Two ball bearings on a rotary table's output shaft are preloaded by a cover that presses on the upper one's outer ring. This piece fills the gap between the cover's flange and the housing, and so decides the preload, which should be 0.05 mm. Bearing widths and play make the gap anything from 0.6 to 1.4 mm, and it has to be matched within 0.01 mm. The flange is 100 mm across, with six lobes of 6 mm radius round M5 screws on a 100 mm circle, the first at 30°. An 88 mm spigot passes through the middle, and an O-ring on that spigot does the sealing. The yearly need is 2,000.

The thickness is the working size, so I make the shim as one flat ring and grind both faces to grades 0.01 mm apart. A stack of foils would add faces that can trap dirt and change the preload. The nominal ring is 1 mm thick.

Hardened spring steel strip, thicker than the largest grade, is laser-cut to the flange's own outline, so the metal is backed wherever the screws pull. The bore is 88.4 mm. That 0.2 mm a side keeps the shim off the spigot, which alone centres the cover. The 5.5 mm screw holes leave about 3 mm of metal to the bore and to the lobes' edges. The O-ring seals below this joint, so the shim needs no sealant.

CAD program (CadQuery, mm):

```python
"""Cover shim. Under the output cover's flange; it sets the output bearings' preload."""

import math
import cadquery as cq

CLEAR = {5: 5.5, 6: 6.6, 8: 9}
POCKET_R = 3
LID_PCD = 100
LID_SCREWS = 6
LID_R = 50
LID_LOBE_R = 6
LID_SPIGOT_D = 88
SHIM_T, SHIM_PLAY = 1, 0.2  # each shim is one ring, ground in grades 0.01 apart


def polar(r, degrees):
    return r * math.cos(math.radians(degrees)), r * math.sin(math.radians(degrees))


def circle_of(d, count, start=0):
    return [polar(d / 2, start + 360 * k / count) for k in range(count)]


LID_HOLES = circle_of(LID_PCD, LID_SCREWS, 180 / LID_SCREWS)


def lid_blank(thickness):
    # the circles' seams are turned to lie inside the joined outline
    return (
        cq.Workplane("XY")
        .transformed(rotate=(0, 0, 180 / LID_SCREWS))
        .circle(LID_R)
        .extrude(thickness)
        .polarArray(-LID_PCD / 2, 180, 360, LID_SCREWS)
        .circle(LID_LOBE_R)
        .extrude(thickness)
        .edges("|Z")
        .fillet(POCKET_R)
    )


shim = (
    lid_blank(SHIM_T)
    .copyWorkplane(cq.Workplane("XY"))
    .circle(LID_SPIGOT_D / 2 + SHIM_PLAY)
    .cutBlind(SHIM_T)
    .pushPoints(LID_HOLES)
    .circle(CLEAR[5] / 2)
    .cutBlind(SHIM_T)
)

result = shim
```
